At the end of each stroke an air cylinder's piston needs a soft last contact. The same piece must keep a floating seal from falling out of its seat.

Datum: the inner face of the cap. The cap has a recess 38 mm across and 3.5 mm deep, with a groove 39.2 mm across from 1.5 to 2.7 mm deep. Below it lies the seal, whose nubs stand between 29 and 32.8 mm in diameter. The piston's flat face, 41.6 mm across, must come to rest 1 mm before the datum, pressed with up to 2,356 N. A 25 mm plunger passes through the middle, with at least 50 mm² round it for air. Air must also reach the whole piston while it rests here. Greased, -20 to 80 °C. 40,000 a year.

A moulded TPU ring of 55 Shore D does both jobs and needs no fastener. Its bead is 39 mm across, 0.5 mm a side larger than the recess, and snaps into the groove. The bead slopes on the side that enters first and is square on the side that holds. The mould parts there.

The bore is 30 mm. That leaves 216 mm² round the plunger and still covers the outer 1.4 mm of the seal's nubs.

A rim stands 1 mm proud, from 33 to 37.6 mm in diameter at its top. Four notches, 6 mm wide at the foot, cut through it so that air reaches the outer part of a resting piston. They leave about 190 mm² of contact: 2,356 / 190 = 12 MPa at full pressure. How far the rim gives under that load has to be tested.

The model, in build123d:

```python
"""Buffer. It stops the piston and keeps the cushion seal in. Four notches let air reach the whole piston while it rests here."""

from build123d import *

BUFFER_SEAT_D, BUFFER_SEAT_DEPTH, BUFFER_GROOVE_D, BUFFER_GROOVE_W, BUFFER_GROOVE_AT = 38, 3.5, 39.2, 1.2, 1.5
CUSHION_SEAT_D = 33
BUFFER_PROUD, BUFFER_BORE, BUFFER_NOTCH_W = 1, 30, 6


def section(points, plane=Plane.XZ):
    """A closed outline; on Plane.XZ it is the half section of a round piece."""
    with BuildSketch(plane) as outline:
        with BuildLine():
            Polyline(*points, close=True)
        make_face()
    return outline.sketch


BEAD_D, BEAD_AT = BUFFER_GROOVE_D - 0.2, BUFFER_GROOVE_AT + 0.05
BUFFER = [(d / 2, z) for d, z in [
    (BUFFER_BORE, BUFFER_SEAT_DEPTH), (BUFFER_SEAT_D - 0.6, BUFFER_SEAT_DEPTH), (BUFFER_SEAT_D, BUFFER_GROOVE_AT + BUFFER_GROOVE_W),
    (BEAD_D, BEAD_AT + 0.3), (BEAD_D, BEAD_AT), (BUFFER_SEAT_D, BEAD_AT), (BUFFER_SEAT_D, 0), (BUFFER_SEAT_D - 0.4, -BUFFER_PROUD),
    (CUSHION_SEAT_D, -BUFFER_PROUD), (CUSHION_SEAT_D - 1, 0), (BUFFER_BORE + 0.3, 0)]]

with BuildPart() as buffer:
    revolve(section(BUFFER), Axis.Z)
    w = BUFFER_NOTCH_W / 2
    for plane in (Plane.XZ, Plane.YZ):
        extrude(section([(-w, 0), (w, 0), (w + 1, -2), (-w - 1, -2)], plane), amount=BUFFER_GROOVE_D, both=True, mode=Mode.SUBTRACT)

result = buffer.part
```
